Where a quadcopter's arm enters the hub, two equal halves, one above and one below, grip it between two flat plates. They also fix how far in the arm goes. Measure from the arm's axis and the middle of the grip.

- Arm: tube of 16 mm outside and 14 mm bore. Its end must stop 1.75 mm inward of the middle. Motor leads leave through the bore, which must stay free.
- Plates: 11.5 mm above and below the axis.
- Two M3 screws, 21 mm apart across the arm, pass through plates and halves, with 330 N each.
- A screw head on the inner side begins 3.25 mm from the middle.
- Force from the arm: 118 N, up or down.
- An owner slackens the screws to change the arm.
- 16,000 halves a year, cheap and light.

At 16,000 a year a mould pays, and glass-filled nylon holds a screw clamp's load at little mass. The half is a block 28 mm wide and 5.5 mm thick, which clears the screw head by 0.5 mm.

Its face stops 0.25 mm short of the arm's axis. The pair therefore never closes, and all 660 N squeeze the tube, well above the 118 N that the arm brings. A lip at the inner end of the seat is 1 mm deep, just the tube's wall, so it stops the tube and leaves the 14 mm bore open.

The outer end of the seat is eased, so that the tube slides in without catching its fibres. The 3.2 mm screw holes have lead-ins for threading onto standing screws. Between hole and seat only 0.6 mm remains at the split, where the hole is eased, and 0.9 mm just behind it: the price of a narrow clamp. The sides have 1° of draft, and two small blind cores in the back even out the wall.

The model, in build123d:

```python
"""Stop clamp half. The inner clamp of an arm."""

from math import radians, tan
from build123d import *

TUBE_D, TUBE_WALL = 16, 1  # the arm's diameter and wall
M3_HOLE = 3.2
DIAGONAL = 350
ROOT_CLAMPS = (40.5, 60)  # from the hub's centre; this clamp is the inner one, and clears the screw head beside it
BOX_CLAMP = 20  # two more clamps carry the motor, this far each side of its axis
ARM_L = 159  # from the lip of the inner clamp
CLAMP_W, CLAMP_H, CLAMP_T = 28, 23, 5.5  # as a pair
CLAMP_PITCH = 21
SPLIT = 0.5  # between the halves, so that their screws bear on the tube
CLAMP_NOTCH = 0.4  # at the ends of the split
CLAMP_DRAFT, CLAMP_CORNER = 1, 0.5  # draft and rounded corners for the mould
CLAMP_LEAD, HOLE_LEAD = 0.6, 0.3  # ease the seat's outer end and both ends of the screw holes
CLAMP_CORE_Y, CLAMP_CORE_D, CLAMP_CORE_DEPTH = 6.3, 2.2, 3  # under the plate
CORE_DRAFT = 3
MOTOR_AT = DIAGONAL / 2
ARM_END = MOTOR_AT + BOX_CLAMP + CLAMP_T / 2
ARM_STOP = ARM_END - ARM_L - ROOT_CLAMPS[0]  # the lip's face, where the tube's end stops; minus is toward the hub's centre
ON_BASE = (Align.CENTER, Align.CENTER, Align.MIN)


def clamp_cores():
    """The room that pins form from a clamp half's back: two screw holes with their lead-ins, and two cores that keep the wall even."""
    r, back = M3_HOLE / 2, CLAMP_H / 2
    flare = (back - SPLIT / 2) * tan(radians(CLAMP_DRAFT / 2))
    with BuildPart() as pins:
        with BuildSketch(Plane.YZ), Locations((CLAMP_PITCH / 2, 0)):
            Polygon((0, SPLIT / 2 + HOLE_LEAD), (r, SPLIT / 2 + HOLE_LEAD), (r + flare, back - HOLE_LEAD), (r + flare + HOLE_LEAD, back), (0, back), align=None)
        revolve(axis=Axis((0, CLAMP_PITCH / 2, 0), (0, 0, 1)))
        with BuildSketch(Plane.XY.offset(back)), Locations((0, CLAMP_CORE_Y)):
            Circle(CLAMP_CORE_D / 2)
        extrude(amount=CLAMP_CORE_DEPTH, dir=(0, 0, -1), taper=CORE_DRAFT)
        mirror(about=Plane.XZ)
    return pins.part


stop = True

r, flat = TUBE_D / 2, CLAMP_T / 2 - CLAMP_LEAD
flare = r + CLAMP_T - flat
inner_end = [(ARM_STOP, r), (ARM_STOP, r - TUBE_WALL), (-CLAMP_T, r - TUBE_WALL)] if stop else [(-flat, r), (-CLAMP_T, flare)]
cores = clamp_cores()
with BuildPart() as clamp:
    with BuildSketch(Plane.XY.offset(CLAMP_H / 2)):
        RectangleRounded(CLAMP_T, CLAMP_W, CLAMP_CORNER)
    extrude(amount=(CLAMP_H - SPLIT) / 2, dir=(0, 0, -1), taper=CLAMP_DRAFT)
    for side in (-1, 1):
        split(bisect_by=Plane((0, side * CLAMP_W / 2, SPLIT / 2 + CLAMP_NOTCH), z_dir=(0, -side, 2)))
    # Tube seat, eased so that the tube slides in and its fibres aren't cut
    with BuildSketch():
        Polygon((-CLAMP_T, 0), (CLAMP_T, 0), (CLAMP_T, flare), (flat, r), *inner_end, align=None)
    revolve(axis=Axis.X, mode=Mode.SUBTRACT)
    # Screw holes, by which the half is threaded onto its two screws
    add(cores, mode=Mode.SUBTRACT)
    with Locations((0, 0, SPLIT / 2)), GridLocations(0, CLAMP_PITCH, 1, 2):
        Cone(M3_HOLE / 2 + HOLE_LEAD, M3_HOLE / 2, HOLE_LEAD, align=ON_BASE, mode=Mode.SUBTRACT)

result = clamp.part
```
